- Needed: 10,000 a year, for an oil filter wrench. The part is both the tightening screw and the handle's shaft.
- Datum: the face of a bronze thrust washer (12.5 mm bore, 15.5 mm outside, 2 mm thick) that takes the part's thrust.
- Toward the can: a saddle with a 12 mm H8 bore from 2 to 13.5 mm, then a snap ring DIN 7993 A12 with 0.5 mm of play. The can may come to 16.5 mm.
- Toward the hand: a steel nut, M14 x 2 right hand, 13 mm long with a 12 mm bore. It travels at least 80 mm, goes on from the hand end, and needs a stop at the can end.
- Zinc knob: 11 mm H7 bore, 20 mm long, in a knob 25.5 mm long; backed by a circlip DIN 471 11 x 1.
- Loads: 150 N sideways 113.5 mm from the datum; 4 Nm through the knob; 2,000 N of thrust.
- Oil and damp.

Everything here is round about one axis, so I turn it from free-cutting steel bar, thread and knurl it, and zinc plate it.

The 11.92 mm journal is 15.8 mm long, which ends it 0.7 mm short of the can. A plain collar, 14 mm across and 0.8 mm thick, takes the thrust and stops the nut. Behind it lies a relief for the threading tool, 11.3 mm in diameter with 1 mm radii. It is the weakest section in bending: 150 N × 112 mm over 142 mm³ gives 118 MPa, against a yield near 400 MPa.

The radius between journal and collar is only 0.2 mm. It ends at 12.32 mm across, inside the thrust washer's bore. A 0.4 mm radius would reach 12.72 mm, 0.22 mm more than the bore, so the washer would ride on the radius and couldn't lie flat on the collar. The journal sees 102 MPa there (150 N × 113.5 mm over 166 mm³), so it can stand the sharper corner. The foot of the tail has the same radius, and sees only 16 MPa (150 N × 13.5 mm over 129 mm³).

The thread ends at 100 mm, which leaves the nut about 87 mm of travel. The tail is 10.96 mm, with a straight knurl 11.05 mm over its crests. It cuts its own splines in the zinc, yet passes through the nut's 12 mm bore. The circlip's groove starts 0.3 mm past the knob's bore. A centre in the end takes the tailstock.

CAD program (CadQuery, mm):

```python
"""Spindle. A journal with the snap ring's groove, the collar, the thread, and a tail with the knob's knurl and the circlip's groove."""

from math import radians, tan
import cadquery as cq

OVERCUT = 0.1
THREAD_D, PITCH, THREAD_ANGLE, THREAD_L = 14, 2, 60, 100
ROOT_D, ROOT_FLAT = 11.6, 0.4
BEARING_D = 12
BEARING_L = 11.5
THRUST_T = 2
RING_BORE = 11
RING_WIRE = 1
CLIP_BORE = 10.5
COLLAR_L, COLLAR_CHAMFER = 0.8, 0.3  # the first crest is a plain collar, which takes the thrust and stops the nut
RELIEF_D, RELIEF_W, RELIEF_R = 11.3, 2.4, 1  # the first groove is the threading tool's relief
JOURNAL_D, JOURNAL_L, END_PLAY = BEARING_D - 0.08, 15.8, 0.5
GROOVE_AT, GROOVE_R = THRUST_T + BEARING_L + END_PLAY + RING_WIRE / 2, 0.6  # DIN 7993 groove
SEAT_D, SEAT_L = 11, 20  # the knob's bore
TAIL_D, TAIL_L = SEAT_D - 0.04, 23  # under the bore, so that only the knurl grips and the zinc has room between its teeth
KNURL_D, KNURL_AT = SEAT_D + 0.05, 4  # straight knurl that cuts its own splines; drawn plain at its crests
CLIP_AT, CLIP_GROOVE_W = SEAT_L + 0.3, 1.1  # DIN 471 groove; the circlip keeps the nut from jacking the knob off
END_CHAMFER, THREAD_CHAMFER, SHOULDER_R = 0.4, 0.6, 0.2  # the journal's radius ends inside the thrust washer's 12.5 mm bore
CENTRE_DEPTH, CENTRE_ANGLE = 2, 60  # for the tailstock


def thread_grooves(root_d, flat, open_d, start, turns):
    """The turns of a right-hand vee groove along z, from its flat root out to open_d."""
    wide = flat + abs(open_d - root_d) * tan(radians(THREAD_ANGLE / 2))
    turn = (
        cq.Workplane("XZ")
        .polyline([(root_d / 2, -flat / 2), (open_d / 2, -wide / 2), (open_d / 2, wide / 2), (root_d / 2, flat / 2)])
        .close()
        .sweep(cq.Wire.makeHelix(PITCH, PITCH, root_d / 2), isFrenet=True)
        .val()
    )
    return cq.Workplane().newObject([turn.moved(cq.Location((0, 0, start + k * PITCH))) for k in range(turns)])


journal, crest, relief, tail, end = JOURNAL_D / 2, THREAD_D / 2, RELIEF_D / 2, TAIL_D / 2, THREAD_L + TAIL_L

blank = (
    cq.Workplane("XZ")
    .moveTo(0, -JOURNAL_L)
    # journal
    .lineTo(journal - END_CHAMFER, -JOURNAL_L)
    .lineTo(journal, -JOURNAL_L + END_CHAMFER)
    .lineTo(journal, -SHOULDER_R)
    .tangentArcPoint((journal + SHOULDER_R, 0), relative=False)
    # collar
    .lineTo(crest, 0)
    .lineTo(crest, COLLAR_L - COLLAR_CHAMFER)
    .lineTo(crest - COLLAR_CHAMFER, COLLAR_L)
    # relief
    .lineTo(relief + RELIEF_R, COLLAR_L)
    .tangentArcPoint((relief, COLLAR_L + RELIEF_R), relative=False)
    .lineTo(relief, COLLAR_L + RELIEF_W - RELIEF_R)
    .tangentArcPoint((relief + RELIEF_R, COLLAR_L + RELIEF_W), relative=False)
    # thread
    .lineTo(crest, COLLAR_L + RELIEF_W)
    .lineTo(crest, THREAD_L - THREAD_CHAMFER)
    .lineTo(crest - THREAD_CHAMFER, THREAD_L)
    # tail
    .lineTo(tail + SHOULDER_R, THREAD_L)
    .tangentArcPoint((tail, THREAD_L + SHOULDER_R), relative=False)
    .lineTo(tail, end - END_CHAMFER)
    .lineTo(tail - END_CHAMFER, end)
    .lineTo(CENTRE_DEPTH * tan(radians(CENTRE_ANGLE / 2)), end)
    .lineTo(0, end - CENTRE_DEPTH)
    .close()
    .revolve(360, (0, 0, 0), (0, 1, 0))
)

ring_groove = (
    cq.Workplane("XZ")
    .moveTo(RING_BORE / 2 + GROOVE_R, -GROOVE_AT)
    .circle(GROOVE_R)
    .revolve(360, (0, 0, 0), (0, 1, 0))
)
knurl = cq.Workplane("XY", origin=(0, 0, THREAD_L + KNURL_AT)).circle(KNURL_D / 2).extrude(CLIP_AT - KNURL_AT)
clip_groove = (
    cq.Workplane("XY", origin=(0, 0, THREAD_L + CLIP_AT))
    .circle(crest)
    .circle(CLIP_BORE / 2)
    .extrude(CLIP_GROOVE_W)
)

result = (
    blank
    .cut(ring_groove)
    .union(knurl)
    .cut(clip_groove)
    .cut(thread_grooves(ROOT_D, ROOT_FLAT, THREAD_D + OVERCUT, PITCH, THREAD_L // PITCH))
)
```
